Argon enters a water-cooled welding torch through this part. It fits a port in the brass torch body, 5.05 mm in diameter and 4 mm deep; the port's floor is the datum. The joint must be gas-tight and stay so beside the hot torch. The other end takes a flexible hose of 4 mm bore and 6 mm outside, which is secured with a wire tie.

Water connections lie parallel, 8 mm to each side. Their hexagon nuts, 8 mm across flats, occupy 21 to 31 mm from the datum; beyond these come Ø7 ferrules. Gas pressure is 0.2 bar. 150 torches are made a year.

The hose and its tie must clear the water nuts, which end at 31 mm. I make the tube 42 mm long and start the hose end at 32 mm. There the neighbours are only Ø7, leaving 9 mm between them for a 6 mm hose and its wire.

The tube is copper, which silver-solders readily into the brass port. It is Ø5, so the 0.05 mm of play in the port draws solder in over the 4 mm depth. A 3 mm bore runs right through and leaves a 1 mm wall, or 0.4 mm at the tip.

The hose end is turned down to Ø4, the hose's own bore. A barb of Ø4.6 stands 3 mm from the tip and tapers to Ø3.8, so the hose starts easily. Behind the barb, 7 mm of plain Ø4 gives the wire tie a place from which it cannot slip forward.

The model, in build123d:

```python
"""Torch tube. For argon hose of 4 x 6, which is wire-tied behind the barb, beyond the unions' nuts."""

from build123d import *

TUBE_D = 5
TUBE_BORE = 3
TUBE_L = 42
BARB_D = 4.6
BARB_L = 10


def outline(*corners):
    """A face through corners (x, y), rounded where a third number gives a radius."""
    if sum(a[0] * b[1] - b[0] * a[1] for a, b in zip(corners, corners[1:] + corners[:1])) < 0:
        corners = corners[::-1]
    face = Face(Wire.make_polygon([c[:2] for c in corners]))
    for x, y, r in (c for c in corners if len(c) == 3):
        face = face.fillet_2d(r, [face.vertices().sort_by_distance((x, y, 0))[0]])
    return face


def spun(*profile, mode=Mode.ADD):
    """Revolves a profile of (radius, z) about Z."""
    revolve(Plane.XZ * outline(*profile), Axis.Z, mode=mode)


with BuildPart() as tube:
    spun((TUBE_BORE / 2, 0), (TUBE_D / 2, 0), (TUBE_D / 2, TUBE_L - BARB_L), (2, TUBE_L - BARB_L), (2, TUBE_L - 3), (BARB_D / 2, TUBE_L - 3), (1.9, TUBE_L), (TUBE_BORE / 2, TUBE_L))

result = tube.part
```
